This is the front of a robot's box-shaped head, which holds its cameras at exact angles and must show no screws. Heights are from the head's underside, sideways sizes from its centre line. The shell behind has 3 mm walls, is 256 wide and 169 high, begins 27 behind the front surface, and takes screws from behind at ±119.5, heights 19.5 and 149.5.

A depth camera looks through a 152 × 38 × 2 pane with 13 mm corners, centred at height 53 and flush with the front. Its ears rest 11 behind the front surface, with screws at ±86. A colour camera has a 26 mm barrel at height 120 and screws at ±20. A 170 × 52 frame with a dark window, centred on it, covers that area and takes the colour camera's screws through the face. Under the same frame, 49 to the robot's left at height 125, a range sensor looks 45 degrees down; its holder has screws 16 to either side. The head turns indoors among people; 40 a year.

Three sensors and a pane need seats at different depths behind one clean surface. Printing the face in PA12 gives all of them in one part, and paint covers the grain.

It is a tray 27 deep with 3 mm walls and 26 mm vertical corners, which people may bump into. Square top and bottom edges could hurt someone as the head turns, so the front's are rounded by 2, round the corners and back to the seam. The shell's designer is asked to carry this round on along the top and bottom edges of the shell's sides; left square, their corners would stand 0.8 proud at the seam and could hurt someone too. Four 12 mm bosses grow out of its side walls and take thread-forming screws from behind, so the front stays free of heads. Tongues at top and bottom slip inside the shell and line up the seam.

The pane lies in a recess 2 deep with 0.2 of play all round. It rests on a ledge about 3 wide, enough for bonding, round a 146 × 32 opening. Two bosses end 11 behind the front and carry the depth camera.

The colour camera's barrel passes a 26.4 mm hole. Beside it a slot, 30 high and 18 wide, lets the range sensor look down at 45 degrees through the wall. The frame hides both.

CAD program (build123d, mm):

```python
"""Head face. It looks toward -x, with its front surface at x = 55; the robot's left is -y, and the head's underside is at z = 1006."""

import math
from functools import cache
from build123d import *

SKIN = 3
SEAM = 0.2
CLEAR = {3: 3.4, 4: 4.5, 5: 5.5, 6: 6.6}
BASE_REAR = 241
WHEEL_W = 36
WHEEL_FACE = 255
TAIL_X = BASE_REAR - SKIN
POD_BORE = 20
POD_BOLT = 16
POD_FRONT, POD_REAR, POD_HEAD = (84, 315), (146, 153), (-49, 1131)  # y, z
TRACK = 2 * WHEEL_FACE - WHEEL_W
TORSO_FRONT = -135
FACE_X, HEAD_SEAM, HEAD_REAR, HEAD_HALF, HEAD_LOW, HEAD_TOP, FACE_R = 55, 82, 161, 128, 1006, 1175, 26
EYE_Z = 1126
LENS_D = 26
MOUTH_Z, MOUTH, PANE = 1059, (152, 38), 2
UP, DOWN, AHEAD, BEHIND, LEFT, RIGHT = (0, 0, 1), (0, 0, -1), (-1, 0, 0), (1, 0, 0), (0, -1, 0), (0, 1, 0)
SIDES, ADD, CUT, KEEP = (-1, 1), Mode.ADD, Mode.SUBTRACT, Mode.INTERSECT
FAR = 1500


def outline(points):
    """A face in XY within the points, with their corners rounded."""
    corners, ends, edges = [Vector(p[0], p[1]) for p in points], [], []
    for k, p in enumerate(points):
        here, radius = corners[k], p[2] if len(p) > 2 else 0
        a, b = (corners[k - 1] - here).normalized(), (corners[(k + 1) % len(points)] - here).normalized()
        half = math.acos(max(-1, min(1, a.dot(b)))) / 2
        run = radius / math.tan(half)
        ends.append((here + a * run, here + (a + b).normalized() * (radius / math.sin(half) - radius) if radius else None, here + b * run))
    for before, (start, middle, end) in zip(ends[-1:] + ends, ends):
        if (start - before[2]).length > 1e-6:
            edges.append(Edge.make_line(before[2], start))
        if middle is not None:
            edges.append(Edge.make_three_point_arc(start, middle, end))
    return Face(Wire(edges))


def inset(points, by, closed=True):
    """The same line, moved to its left: inward, for an outline."""
    moved, last = [], len(points) - 1
    for k, p in enumerate(points):
        here = Vector(p[0], p[1])
        a, b = (here - Vector(*points[k - 1][:2])).normalized(), (Vector(*points[(k + 1) % len(points)][:2]) - here).normalized()
        if not closed:
            a, b = (b, b) if k == 0 else (a, a) if k == last else (a, b)
        shift = Vector(-a.Y - b.Y, a.X + b.X) * (by / (1 + a.dot(b)))
        radius = max(p[2] - math.copysign(1, a.cross(b).Z) * by, 0) if len(p) > 2 and p[2] else 0
        moved.append((p[0] + shift.X, p[1] + shift.Y, radius))
    return moved


def oblong(us, vs, radius=0):
    (u0, u1), (v0, v1) = sorted(us), sorted(vs)
    return [(u0, v0, radius), (u1, v0, radius), (u1, v1, radius), (u0, v1, radius)]


def span(size, middle=0):
    return middle - size / 2, middle + size / 2


def grid(u, v, middle=(0, 0)):
    return [(middle[0] + a * u / 2, middle[1] + b * v / 2) for a in SIDES for b in SIDES]


def at(point, way=UP, x_dir=None):
    """A place whose z points along way."""
    return Plane(origin=point, z_dir=way, x_dir=x_dir or (RIGHT if abs(way[0]) > 0.5 else BEHIND)).location


def on(points, z, way=UP, frame=Location()):
    return [frame * at((x, y, z), way) for x, y in points]


def prism(points, plane, start, end, edge=0):
    """The outline on a plane, from start to end along its normal, with the edges of both ends rounded."""
    start, end = sorted((start, end))
    solid = Solid.extrude(plane.offset(start) * outline(points), plane.z_dir * (end - start))
    ends = [face for face in solid.faces() if face.geom_type == GeomType.PLANE and abs(face.normal_at().dot(plane.z_dir)) > 0.999]
    return solid.fillet(edge, [e for face in ends for e in face.edges()]) if edge else solid


def upright(points, zs, mode=ADD, edge=0):
    """Feature: a plan outline (x, y) between two heights."""
    add(prism(points, Plane.XY, *zs, edge), mode=mode)


def block(xs, ys, zs, mode=ADD, radius=0):
    upright(oblong(xs, ys, radius), zs, mode)


def rounds(places, d, zs, mode=ADD):
    """Feature: a cylinder at each place, between two heights along its z."""
    low, high = sorted(zs)
    add([place * Solid.make_cylinder(d / 2, high - low, Plane.XY.offset(low)) for place in places], mode=mode)


def holes(places, d, zs):
    rounds(places, d, zs, CUT)


def within(frames, places):
    return [frame * place for frame in frames for place in places]


def pod_at(x, place, side, inward):
    """A frame for a sensor holder on one of the robot's other panels."""
    y, z = place
    return at((x, side * y, z), inward, (0, side * (y - TRACK / 2), z))


PODS = [pod_at(TORSO_FRONT + SKIN, POD_FRONT, side, BEHIND) for side in SIDES] + [pod_at(TAIL_X, POD_REAR, side, AHEAD) for side in SIDES] + [at((FACE_X + SKIN, *POD_HEAD), BEHIND, UP)]
POD_HOLES = [(0, -POD_BOLT), (0, POD_BOLT)]
EYE, MOUTH_AT = at((FACE_X, 0, EYE_Z), AHEAD, LEFT), at((FACE_X, 0, MOUTH_Z), AHEAD, LEFT)
EYE_HOLES, MOUTH_HOLES, MOUTH_BOSS = [(-20, 0), (20, 0)], [(-86, 0), (86, 0)], 11
pod_screws = within(PODS, on(POD_HOLES, -SKIN, DOWN))
face_screws = [at((HEAD_SEAM + SKIN, y, z), BEHIND) for y, z in grid(239, 130, (0, (HEAD_LOW + HEAD_TOP) / 2))]


def pod_holes(numbers):
    """Feature: what the nth sensor pods need in their panel."""
    window = prism(oblong(span(POD_BORE + 10, -SKIN / 2), span(POD_BORE - 2), POD_BORE / 2 - 1), Plane.XY, -SKIN, 0)
    add([PODS[n] * window for n in numbers], mode=CUT)
    holes([pod_screws[2 * n + k] for n in numbers for k in (0, 1)], CLEAR[3], (-SKIN, 0))


HEAD = [(FACE_X, -HEAD_HALF, FACE_R), (HEAD_REAR, -HEAD_HALF, 1), (HEAD_REAR, HEAD_HALF, 1), (FACE_X, HEAD_HALF, FACE_R)]
MOUTH_LINE = oblong(span(MOUTH[0]), span(MOUTH[1]), 13)


@cache
def make_head_face():
    with BuildPart() as face:
        upright(HEAD, (HEAD_LOW, HEAD_TOP))
        upright(inset(HEAD, SKIN), (HEAD_LOW + SKIN, HEAD_TOP - SKIN), CUT)
        rounds(face_screws, 12, (-SKIN - 12, -SKIN))
        upright(oblong((FACE_X, HEAD_SEAM), span(FAR)), (HEAD_LOW, HEAD_TOP), KEEP)
        upright(HEAD, (HEAD_LOW, HEAD_TOP), KEEP)
        fillet(face.edges().filter_by(Axis.Y).group_by(Axis.X)[0], 2)  # people may bump into these edges; runs on round the corners to the seam
        for z in (HEAD_LOW + SKIN + 1, HEAD_TOP - SKIN - 1):  # tongues that locate it in the shell
            block((HEAD_SEAM - 5, HEAD_SEAM), span(100), span(2, z))
            block((HEAD_SEAM, HEAD_SEAM + 3), span(100), span(1.6, z))
        holes(face_screws, 2.3, (-SKIN - 11, 0))
        add(MOUTH_AT * prism(inset(MOUTH_LINE, -3), Plane.XY, -2 * PANE - 1, -1))
        add(MOUTH_AT * prism(inset(MOUTH_LINE, -SEAM), Plane.XY, -PANE, 0), mode=CUT)
        add(MOUTH_AT * prism(inset(MOUTH_LINE, 3), Plane.XY, -10, 0), mode=CUT)
        rounds(on(MOUTH_HOLES, 0, UP, MOUTH_AT), 8, (-MOUTH_BOSS, -1))
        holes(on(MOUTH_HOLES, 0, UP, MOUTH_AT), 2.3, (-MOUTH_BOSS, -SKIN))
        holes([EYE], LENS_D + 0.4, (-SKIN, 0))
        holes(on(EYE_HOLES, 0, UP, EYE), CLEAR[3], (-SKIN, 0))
        pod_holes((4,))  # for the range sensor's holder; the sensor looks through the frame's dark window
    return face.part


result = make_head_face()
```
